Job: hold the free end of a ball screw, stop the carriage and carry one end of the top cover. Heights count from the seat on the base; distances run rearward from a low wall across the base, which the part may lean on.

- Screw: 16 mm, axis at height 27 mm. Its bearing, 26 x 8, lies from 8 to 16 mm and must be free to shift 0.2 mm lengthwise.
- Base: 94 mm wide here, clear back to 25 mm; M6 threads at 5.5 and 18.5 mm, ±40 mm.
- Bumper: a rubber ring, 34 mm across and 25 long, free face at 46 mm. A runaway pushes it forward with 7.7 kN.
- Cover: rests at height 59 mm, two M4 screws at 17 mm, ±25 mm.
- Carriage: a grease gun must reach its nipple, at height 53.5 mm on the centre line, from the front.

Bore height within 0.02 mm. Quantity: 1,200 a year.

The 7.7 kN push settles the foot. It acts 27 mm above the seat and tips the part by 208 N m over its front edge. The part is 24 mm long, so the two rear M6 take about 5.2 kN each, or 257 MPa. The wall in the base stops it from sliding. The foot is 93 mm wide and 21 mm high, so that the screws stand outside the 68 mm body.

It is milled from 6061-T6 flat bar. The foot comes first, and the bearing's seat is bored from it to hold the height. That seat is 26.02 mm wide and 18 mm deep, which leaves the bearing 2 mm to shift rearward.

The bumper sits in a recess 3 mm deep in the rear face. The top lies at the cover's height and has its M4 threads. A notch 18 mm wide, cut down to height 45.5, lets the grease gun through.

The part in build123d (millimetres):

```python
"""Front support, drawn lying down: x runs across, y is the height and z runs rearward.

The seat on the base lies at y = 10, the low wall at z = -24 and the rear face at z = 0.
"""

import math
from build123d import *

PITCH = {3: 0.5, 4: 0.7, 5: 0.8, 6: 1.0}
CORE = {3: 2.5, 4: 3.3, 5: 4.2, 6: 5.0}
CLEAR = {3: 3.4, 4: 4.5, 5: 5.5, 6: 6.6}
DRILL_POINT = 140
RUN_OUT = 3  # pitches of drilled hole under a blind thread
LEAD_IN = 0.5
STROKE = 600
OVERTRAVEL = 10
HOME = -88  # middle of the carriage
SCREW_H = 37
SEAT_H = 10
COVER_L = 802
COVER_GAP = 0.5  # play at each sawn end
COVER_SEAT_H = 69
COVER_SCREW_END = 7.5
COVER_SCREW_Y = 25
COVER_THREAD = 10.5
SCREW_ROOM = 18  # the hole wherever the screw passes a wall
NUT_FLANGE_T = 10
NUT_FACE = -NUT_FLANGE_T / 2  # from the middle of the carriage
BRACKET_L = 51
BUMPER_L = 25
BUMPER_SEAT_D = 34.1
BUMPER_SEAT = 3
FRONT_STOP_X = HOME - STROKE - OVERTRAVEL + NUT_FACE - BRACKET_L
SUPPORT_X = FRONT_STOP_X - BUMPER_L + BUMPER_SEAT
SUPPORT_W = 68
SUPPORT_L = 24
SUPPORT_FOOT = 93
SUPPORT_STEP_H = 31
SUPPORT_BORE = 26.02
SUPPORT_SEAT = 18
SUPPORT_SCREWS = [(x, y) for x in (-5.5, -18.5) for y in (-40, 40)]
GUN_W, GUN_LOW = 18, 55.5  # with the front cap off, a grease gun reaches the carriage's nipple through this notch
PLATE_T = 12
DOWN = (Align.CENTER, Align.CENTER, Align.MAX)
FLIP = Rot(180, 0, 0)


def rows(xs, y):
    return [(x, side * y) for side in (-1, 1) for x in xs]


def whole(half):
    """A symmetric outline from its right half; a corner is (across, height) or (across, height, radius)."""
    return [*half, *[(-p[0], *p[1:]) for p in reversed(half)]]


SUPPORT_OUTLINE = whole([(SUPPORT_FOOT / 2, SEAT_H), (SUPPORT_FOOT / 2, SUPPORT_STEP_H), (SUPPORT_W / 2, SUPPORT_STEP_H), (SUPPORT_W / 2, COVER_SEAT_H), (GUN_W / 2, COVER_SEAT_H), (GUN_W / 2, GUN_LOW)])
COVER_X = PLATE_T - COVER_GAP
COVER_SCREW_X = (COVER_X - COVER_SCREW_END, COVER_X - COVER_L + COVER_SCREW_END)


def profile(corners):
    """A sketch through corners, rounded where they give a radius."""
    with BuildSketch() as sketch:
        Polygon(*[p[:2] for p in corners], align=None)
        for radius in sorted({p[2] for p in corners if len(p) > 2}):
            fillet([v for v in sketch.vertices() if any(p[2:] == (radius,) and math.dist((v.X, v.Y), p[:2]) < 1e-4 for p in corners)], radius)
    return sketch.sketch


def turned(*corners):
    """A solid of revolution about z through (radius, z) corners."""
    with BuildPart() as solid:
        with BuildSketch(Plane.XZ):
            Polygon(*corners, align=None)
        revolve(axis=Axis.Z)
    return solid.part


def point(d):
    """The length of a drill's point."""
    return d / 2 / math.tan(math.radians(DRILL_POINT / 2))


def drill_depth(m, deep):
    return deep + RUN_OUT * PITCH[m]


def tapped(m, deep):
    """A blind thread at each location, over its tap drill."""
    end = drill_depth(m, deep)
    add(turned((0, 0), (m / 2, 0), (m / 2, -deep), (CORE[m] / 2, -deep), (CORE[m] / 2, -end), (0, -end - point(CORE[m]))), mode=Mode.SUBTRACT)


def drilled(d, deep):
    Cylinder(d / 2, deep, align=DOWN, mode=Mode.SUBTRACT)


def bored(d, deep, edge=LEAD_IN):
    """A seat with a lead-in at each location."""
    add(turned((0, 0), (d / 2 + edge, 0), (d / 2, -edge), (d / 2, -deep), (0, -deep)), mode=Mode.SUBTRACT)


def on(plane, spots):
    return Locations(*[plane * Pos(a, b) for a, b in spots])


def level(h):
    """The face of a lying block that looks up at height h; spots on it are (station, across)."""
    return Plane((0, h, 0), (0, 0, 1), (0, 1, 0))


with BuildPart() as support:
    with BuildSketch():
        add(profile(SUPPORT_OUTLINE))
    extrude(amount=-SUPPORT_L)
    with Locations((0, SCREW_H)):
        drilled(SCREW_ROOM, SUPPORT_L)
        bored(BUMPER_SEAT_D, BUMPER_SEAT)
    with Locations(Pos(0, SCREW_H, -SUPPORT_L) * FLIP):
        bored(SUPPORT_BORE, SUPPORT_SEAT)
    with on(level(COVER_SEAT_H), rows([COVER_SCREW_X[1] - SUPPORT_X], COVER_SCREW_Y)):
        tapped(4, COVER_THREAD)
    with on(level(SUPPORT_STEP_H), SUPPORT_SCREWS):
        drilled(CLEAR[6], SUPPORT_STEP_H - SEAT_H)

result = support.part
```
